One central screw has to hold down two microplates on a shaker. This part carries the force from the screw to both plates. Heights are from the top of the central post, in mm.

- Post: 12 diameter, the seat for this part. A 6.35 screw passes through it; its foot is 11.5 across and 1.2 high, its head 14 across above that.
- Soft tips with a 4 mm neck, moulded to suit this part, press the plates at 55.5 to either side. Each pad hangs 1.2 below it.
- Plate tops: 5.35 with a cover, 1.85 without.
- Force on a covered plate 3 to 10 N; a bare one must still be held.
- Released within four turns of 1.27 pitch.
- Closed lid at 10.5.
- Wiped with ethanol; 2,000 a year.

Two plate heights from one screw position call for a spring, so this is a strip of hard 301 stainless, 0.7 mm thick. It is laser cut, cranked and polished to take off the burr.

The shape is the loaded one, with its arms level 6.55 mm above the post. The bends are set so that each free arm droops 6°, about 4.4 mm at the tip. Clamping on a cover takes that out and gives about 7 N. On a bare plate, 3.5 mm lower, about 0.9 mm of bend remains, or 1.4 N. Three and a half turns release it.

Stress at the edge of the screw's foot is 7 x 50 / (14 x 0.7² / 6) = 306 MPa. The screw's hole leaves only 7.35 mm of width, which carries the same moment until the strip is seated on the post: 7 x 50 / (7.35 x 0.7² / 6) = 583 MPa. Full-hard 301 yields at about 965 MPa, so it holds.

The cranks begin 7.2 mm from the centre, just outside the screw's head, and rise at 70°. Their inside radius is 2.8 mm, four thicknesses, so that hard strip does not crack. The arms taper from 14 to 11.5 mm and end round.

CAD program (OpenSCAD, mm):

```openscad
// Clamp leaf.

$fn = 96;

SHEET = 2;
FOOT_H = 10;
LEG_L = 20;
CHASSIS_T = 10;
CHASSIS_Z = FOOT_H + SHEET + LEG_L;
CHASSIS_TOP = CHASSIS_Z + CHASSIS_T;
FLANGE_T = 1.1;
SPOT = 0.5;
STEP_H = 0.9;
WEIGHT_Z = 1.4;
WEIGHT_T = 8;
PIN_Z = WEIGHT_Z + WEIGHT_T + STEP_H;
SHAFT_Z = CHASSIS_TOP - SPOT + FLANGE_T;
CARRIER_T = 6;
PILLAR_L = 15;
CARRIER_Z = SHAFT_Z + PIN_Z + FLANGE_T;
TRAY_T = 1;
TRAY_Z = CARRIER_Z + CARRIER_T + PILLAR_L;
PLATFORM_T = 5;
SPACER_L = 5;
PLATFORM_Z = TRAY_Z + TRAY_T + SPACER_L;
PLATFORM_TOP = PLATFORM_Z + PLATFORM_T;
NEST_X = 55.5;
NEST_DEPTH = 1;
SBS_H = 14.35;
COVER_H = 10;
COVER_LAP = 6.5;
NEST_Z = PLATFORM_TOP - NEST_DEPTH;
COVER_TOP = NEST_Z + SBS_H - COVER_LAP + COVER_H;
POST_H = 11.5;
POST_TOP = PLATFORM_TOP + POST_H;
THUMB_M = 6.35;
LEAF_W = 14;
LEAF_END_W = 11.5;
LEAF_T = 0.7;
LEAF_R = 2.8;
LEAF_MID = 7.2;
LEAF_ANGLE = 70;
LEAF_END = 60.5;
TIP_NECK = 4;
TIP_H = 1.2;
LEAF_RISE = COVER_TOP + TIP_H - POST_TOP;
LEAF_RAMP = (LEAF_RISE - (2 * LEAF_R + LEAF_T) * (1 - cos(LEAF_ANGLE))) / sin(LEAF_ANGLE);
LEAF_KNEE = LEAF_MID + (2 * LEAF_R + LEAF_T) * sin(LEAF_ANGLE) + LEAF_RAMP * cos(LEAF_ANGLE);

eps = 0.01;
arc_steps = 24;

function arc(x, y, r, from, to) = [
    for (i = [0 : arc_steps])
        let (a = from + (to - from) * i / arc_steps)
        [x + r * cos(a), y + r * sin(a)]
];

// The arms taper from their knees to round ends.
module leaf_plan() {
    knee = LEAF_KNEE + 1;
    end = LEAF_END - LEAF_END_W / 2;
    difference() {
        union() {
            polygon([
                [-end, -LEAF_END_W / 2], [-knee, -LEAF_W / 2],
                [knee, -LEAF_W / 2], [end, -LEAF_END_W / 2],
                [end, LEAF_END_W / 2], [knee, LEAF_W / 2],
                [-knee, LEAF_W / 2], [-end, LEAF_END_W / 2]
            ]);
            hull()
                for (side = [-1, 1])
                    translate([side * end, 0]) circle(d = LEAF_END_W);
        }
        circle(THUMB_M / 2 + 0.15);
        for (side = [-1, 1])
            translate([side * NEST_X, 0]) circle(TIP_NECK / 2);
    }
}

// One arm of the bent strip, from the middle to just past its end.
module arm_profile() {
    foot_y = LEAF_R + LEAF_T;
    knee_y = LEAF_RISE - LEAF_R;
    polygon(concat(
        [[0, 0]],
        arc(LEAF_MID, foot_y, LEAF_R + LEAF_T, -90, LEAF_ANGLE - 90),
        arc(LEAF_KNEE, knee_y, LEAF_R, LEAF_ANGLE + 90, 90),
        [[LEAF_END + LEAF_T / 2, LEAF_RISE],
         [LEAF_END + LEAF_T / 2, LEAF_RISE + LEAF_T]],
        arc(LEAF_KNEE, knee_y, LEAF_R + LEAF_T, 90, LEAF_ANGLE + 90),
        arc(LEAF_MID, foot_y, LEAF_R, LEAF_ANGLE - 90, -90),
        [[0, LEAF_T]]
    ));
}

module leaf() {
    intersection() {
        rotate([90, 0, 0])
            linear_extrude(2 * LEAF_W, center = true) {
                arm_profile();
                mirror([1, 0]) arm_profile();
            }
        translate([0, 0, -eps])
            linear_extrude(2 * LEAF_RISE + eps) leaf_plan();
    }
}

leaf();
```
